- Carries a satellite receiver with a built-in compass above the electronics deck of a spraying drone. Heavy battery leads run under the deck, so the receiver's base must be at least 85 mm above it, with no magnetic material near.
- Datum: the deck's top face, on the stand's centre.
- Receiver: round, 54 mm across its flat base, 15.5 mm high, 45 g, held by adhesive tape.
- Below it sits a flight controller, 77 mm wide (x), 54 mm long (y), its top at z = 20, centred at y = −10. It stays in place.
- Modules on either side start at x = −55 and x = +59.
- Deck: M3 threads at (−47, −12) and (47, 12).
- The canopy's inside is 107 mm above the deck over the receiver's edge.
- Rotor vibration; 0 to 40 °C. 100 a year.

The stand has to be a bridge, because the controller fills the middle of the deck. PA12 has no effect on a compass, and powder printing makes the bridge in one piece without tooling.

The top is at 88 mm. With the receiver that makes 103.5 mm, which stays under the canopy. A 50 mm disc, 3 mm thick, gives the tape nearly the whole base to hold.

The legs stand upright to about 30 mm, past the controller, with 6.5 mm free at each side. Then they lean in to the disc, which braces the bridge sideways. They are 14 mm wide and 4 mm thick in their upright part.

Each foot is 10 × 34 mm, so that it fits between controller and side modules yet resists rocking along y. One screw holds each foot. The two screws sit at opposite ends, 24 mm apart in y, so together they also resist tipping.

CAD program (build123d, mm):

```python
"""Compass stand."""

from functools import cache
from build123d import *

CLEAR = {3: 3.4, 4: 4.5, 5: 5.5, 6: 6.6}
STAND_H = 88
STAND_LEG = 47
STAND_HOLES = [(-47, -12), (47, 12)]
STAND_T = 3
LOW = (Align.CENTER, Align.CENTER, Align.MIN)


def polygon(points, plane=Plane.XY, radius=0):
    with BuildSketch(plane) as sketch:
        with BuildLine():
            Polyline(*points, close=True)
        make_face()
        if radius:
            fillet(sketch.vertices(), radius)
    face = sketch.sketch.face()
    return face if face.normal_at().dot(plane.z_dir) > 0 else -face


def section(points):
    return polygon(points, Plane.XZ)


def both(points, end=1):
    """The right half's points and their mirror images; end = -1 reverses the sign of the second coordinate."""
    return [(x, end * y) for x, y in points] + [(-x, end * y) for x, y in reversed(points) if x]


def ring(bore, outside, z0, z1):
    return [(bore / 2, z0), (outside / 2, z0), (outside / 2, z1), (bore / 2, z1)]


@cache
def make_compass_stand():
    """Bridges the flight controller, and lifts the compass away from the heavy leads."""
    with BuildPart() as stand:
        extrude(section([*both([(STAND_LEG + 2, 0), (STAND_LEG + 2, 30), (20, STAND_H)]), *both([(STAND_LEG - 2, 0), (STAND_LEG - 2, 29), (18, STAND_H - STAND_T)])[::-1]]), 7, both=True)
        revolve(section(ring(0, 50, STAND_H - STAND_T, STAND_H)), Axis.Z)
        with BuildSketch(), GridLocations(2 * STAND_LEG, 0, 2, 1):
            RectangleRounded(10, 34, 3)
        extrude(amount=STAND_T)
        with Locations(*STAND_HOLES):
            Cylinder(CLEAR[3] / 2, STAND_T, align=LOW, mode=Mode.SUBTRACT)
    return stand.part


result = make_compass_stand()
```
